This is the inner half of a swinging arm, and its datum is the swing axis and the top face of the hub below. A drive 55 mm in diameter stands on a seat at 6 mm height, its 42.5 mm nose reaching down to the hub and its six M3 screws on a 49 mm circle; its motor lead leaves at 37.5 mm height toward the arm's outer half, which joins at 94 mm from the axis. A servo controller, 28 x 46 x 23 mm, must ride inside, and a 6 mm cable comes over the drive and down to it. The arm swings 100° each way, past a 4 mm high, 60 mm wide rib on the hub that begins 37 mm behind the axis; it carries 12 N m of bending and 19 N m of peak torque, in dripping borated water. Five a year.

The rib behind the axis limits the inner end. I make it a 30 mm radius round the axis, and let the arm widen to 70 mm only further out, so it clears the rib at full swing. A 55.05 mm bore for the drive leaves a wall of about 2.5 mm there. The seat is 5 mm thick, tapped for the six screws and open for the nose.

The outer part is a room 52 mm wide, open below for fitting the controller, which is held by screws through the 9 mm side wall. The cable comes down through an 11 mm hole in the roof, close enough to the bore for one cap to keep drips out of both. A 6 mm slot from the bore lets the motor go in with its lead attached.

The arm's outer half enters the room with a tenon, and two M5 screws through the roof hold it. The part is milled from aluminium 6061, with 8.5 mm corners in the room. Two threaded points in its side are for a conduit clamp. They stand 25 mm out from the swing axis, in blind holes with thread to 10 mm depth, which leave 2.3 mm of metal to the drive's bore. At 18 mm out the wall is only 9 mm, and holes 12 mm deep would open into the bore: an empty one would let water in, and a screw that reached too deep would press on the drive. M4 x 6 countersunk screws, sealed with thread adhesive, keep the threads clean until a clamp is fitted; the clamp's screws are sealed too, and may reach 9 mm into the side.

The model, in CadQuery:

```python
"""Arm root. x runs from the swing axis toward the arm's outer half; z = 0 lies 161 above the hub's top face."""

import math
import cadquery as cq

COARSE = {2.5: 0.45, 3: 0.5}
CLEARANCE = {2: 2.4, 5: 5.5}
CAP_HEAD = {5: 8.5}
LEAD_IN = 0.5
GASKET_FITTED = 0.8
ARM_WIDTH, ARM_Z, ROOT_R, ROOT_TOP, SEAM_X = 70, (-160, -94), 30, -101.5, 94
ROOT_ROOM_X, ROOT_ROOM_WIDTH, ROOT_CEILING, TENON_X, SKIN = 38, 52, -105, 82, 2
SWING_CAP_Z = (2.5, -89.5, -74)
ARM_COVER_X = 30.5
CABLE_DROP_X = 44

# the swing joint's heights are counted from the reducer's output face
SWING_BASE = -164
SWING_FOOT = 9  # the face that the reducer's case stands on
SWING_CASE = (55, 16, 49)  # diameter, height, bolt circle
SWING_LEAD = 40.5
SWING_NOSE = 42.5
SWING_CAP_POINTS = [(30, -22), (30, 22)]
LEAD_SLOT = 6

ARM_COVER_POINTS = [(x, y * s) for x, y in ((35, 25), (89, 30.5)) for s in (-1, 1)]
TENON_POINTS = [((TENON_X + SEAM_X) / 2, y) for y in (-18, 18)]
ARM_DRIVE_POINTS = [(59, -110), (65, -121), (75, -110), (78, -125)]
CLAMP_POINTS = [(25, -112), (25, -146)]  # threads for a conduit clamp, far enough out to miss the drive's bore


def block(x0, x1, y0, y1, z0, z1):
    return cq.Workplane("XY").box(x1 - x0, y1 - y0, z1 - z0, centered=False).translate((x0, y0, z0))


def thread(body, plane, points, d, depth):
    """Tapped to depth, and drilled on at the core size."""
    pitch = COARSE[d]
    return (
        body.copyWorkplane(cq.Workplane(plane))
        .pushPoints(points).hole(d, depth)
        .pushPoints(points).hole(d - pitch, depth + 2 * pitch)
    )


def root_plan(low, high):
    half = ARM_WIDTH / 2
    side = [(0, -ROOT_R), (42, -ROOT_R), (54, -half), (SEAM_X, -half)]
    arm = (
        cq.Workplane("XY", origin=(0, 0, low))
        .polyline(side + [(x, -y) for x, y in side[::-1]]).close()
        .extrude(high - low)
    )
    for corner_x, r in ((42, 20), (54, 10), (SEAM_X, 1)):
        arm = arm.edges("|Z").filter(lambda e: abs(e.Center().x - corner_x) < 0.01).fillet(r)
    return arm.union(cq.Workplane("XY", origin=(0, 0, low)).circle(ROOT_R).extrude(high - low))


(low, high), half = ARM_Z, ROOT_ROOM_WIDTH / 2
body = root_plan(low, high)
body = body.cut(block(-ROOT_R - 1, 52, -40, 40, ROOT_TOP, high + 1))
body = body.cut(block(ARM_COVER_X - 0.3, SEAM_X + 1, -40, 40, low - 1, low + SKIN))
body = body.cut(block(ROOT_ROOM_X, SEAM_X + 20, -half, half, low - 1, ROOT_CEILING).edges("|Z").fillet(8.5))

# the drive's bore
floor = SWING_BASE + SWING_FOOT
case_r, nose_r = (SWING_CASE[0] + 0.05) / 2, (SWING_NOSE + 0.3) / 2
bore = (
    cq.Workplane("XZ")
    .polyline([
        (0, ROOT_TOP),
        (case_r + 0.5, ROOT_TOP),
        (case_r, ROOT_TOP - LEAD_IN),
        (case_r, floor),
        (nose_r, floor),
        (nose_r, floor - 6),
        (0, floor - 6),
    ])
    .close()
    .revolve(360, (0, 0, 0), (0, 1, 0))
)
body = body.cut(bore)

cable_drop = cq.Workplane("XY", origin=(CABLE_DROP_X, 0, ROOT_CEILING - 1)).circle(11 / 2).extrude(ROOT_TOP - ROOT_CEILING + 2)
body = body.cut(cable_drop)
body = body.cut(
    block(0, CABLE_DROP_X, -LEAD_SLOT / 2, LEAD_SLOT / 2, SWING_BASE + SWING_LEAD - LEAD_SLOT / 2, ROOT_TOP)
)  # the motor goes in with its lead in this slot

# swing case bolts, M3
body = (
    body.copyWorkplane(cq.Workplane("XY", origin=(0, 0, floor)))
    .polarArray(SWING_CASE[2] / 2, 30, 360, 6)
    .hole(3)
)

# tenon bolts, M5 with sunk heads
body = (
    body.copyWorkplane(cq.Workplane("XY", origin=(0, 0, high)))
    .pushPoints(TENON_POINTS)
    .cboreHole(CLEARANCE[5], CAP_HEAD[5] + 1, high - (ROOT_CEILING + 5.5))
)

# arm drive bolts, M2 countersunk
body = (
    body.copyWorkplane(cq.Workplane("XZ", origin=(0, -ARM_WIDTH / 2, 0)))
    .pushPoints(ARM_DRIVE_POINTS)
    .cskHole(CLEARANCE[2], 2.24 * 2, 90, (ARM_WIDTH - ROOT_ROOM_WIDTH) / 2 + 0.5)
)

# blind: 2.3 of metal stays between them and the drive's bore
body = (
    body.copyWorkplane(cq.Workplane("XZ", origin=(0, -ROOT_R, 0)))
    .pushPoints(CLAMP_POINTS).cskHole(4, 9, 90, 10)
    .pushPoints(CLAMP_POINTS).hole(3.3, 11.4)
)

# arm cover bolts, M2.5x8
cover_face = cq.Plane(origin=(0, 0, low + SKIN), xDir=(1, 0, 0), normal=(0, 0, -1))
body = thread(body, cover_face, ARM_COVER_POINTS, 2.5, math.ceil(8 + 1.5 * COARSE[2.5]) - SKIN)

# swing cap bolts, M3x10
cap_face = cq.Plane(origin=(0, 0, ROOT_TOP), xDir=(1, 0, 0), normal=(0, 0, 1))
cap_grip = SWING_CAP_Z[0] + GASKET_FITTED
body = thread(body, cap_face, SWING_CAP_POINTS, 3, math.ceil(10 + 1.5 * COARSE[3]) - cap_grip)

result = body
```
